Between a claw's flat base plate and the servo that hangs under it goes a part that bridges the servo's uneven rear face. Measure from the servo's output axis, x toward its tail, in mm.

- Servo: two flat flange faces, 35.6 over their outer edges. Between them a raised middle, 23 wide and 3.1 proud, runs past the part at both ends. It must carry no load.
- Screws: four M2.5×16 from above, at x = −3.5 and 13, y = ±15. Their heads lie flush in the 6 mm plate, and they need 3.8 below the flange face for floor and nut.
- The servo should sit square without a jig.
- Load: 50 N sideways, 227 below the flange faces.
- Dry indoor use; 90 a year.

The screws set the height. Of their 16 mm, the plate takes 6 and flange and nut 3.8, which leaves 6.2; I use 5, so the thread comes right through the nut.

The part is a small saddle milled from 6061-T6. Metal suits a clamped joint, since it doesn't creep under the screws as a plastic spacer would. Its groove is 3.6 mm deep over the 3.1 mm raised middle, so the load passes only through the two side lands. The 1.4 mm of metal left above the groove joins them into one piece to handle.

The groove is 23.2 mm wide, 0.1 mm clear on each side. It lines the saddle up with the servo, 0.3 mm chamfers lead it on, and the screws line both up with the plate. The block is 24.5 mm long, 4 mm past the screw centres at each end, and as wide as the servo. Saddle, outline and holes are cut in one set-up, and a second only faces off the carrier.

CAD program (CadQuery, mm):

```python
"""Base mount. A saddle over the servo's rear face; z = 0 lies on the plate."""

import cadquery as cq

CASE_L = 50.6
CASE_W = 35.6
CROWN_W = 23
SIDE_HOLES = [(x, y) for x in (-3.5, 13, 29.5) for y in (-15, 15)]
PILOT_PLAY = 0.2
MOUNT_HOLES = SIDE_HOLES[:4]
MOUNT_X0, MOUNT_X1, MOUNT_T, MOUNT_R = -7.5, 17, 5, 2
SADDLE_W, SADDLE_DEPTH, SADDLE_LEAD = CROWN_W + PILOT_PLAY, 3.6, 0.3
FREE_M25 = 2.9

saddle = (
    cq.Workplane("XY")
    .workplane(offset=MOUNT_T - SADDLE_DEPTH)
    .box(CASE_L, SADDLE_W, SADDLE_DEPTH, centered=(True, True, False))
)

mount = (
    cq.Workplane("XY")
    .center((MOUNT_X0 + MOUNT_X1) / 2, 0)
    .rect(MOUNT_X1 - MOUNT_X0, CASE_W)
    .extrude(MOUNT_T)
    .edges("|Z")
    .fillet(MOUNT_R)
    .faces(">Z")
    .workplane(origin=(0, 0, MOUNT_T))
    .pushPoints(MOUNT_HOLES)
    .hole(FREE_M25)
    .cut(saddle)
)
mount = (
    mount.faces(">Z")
    .edges("|X")
    .filter(lambda e: abs(e.Center().y) < SADDLE_W / 2 + 1)
    .chamfer(SADDLE_LEAD)
)

result = mount
```
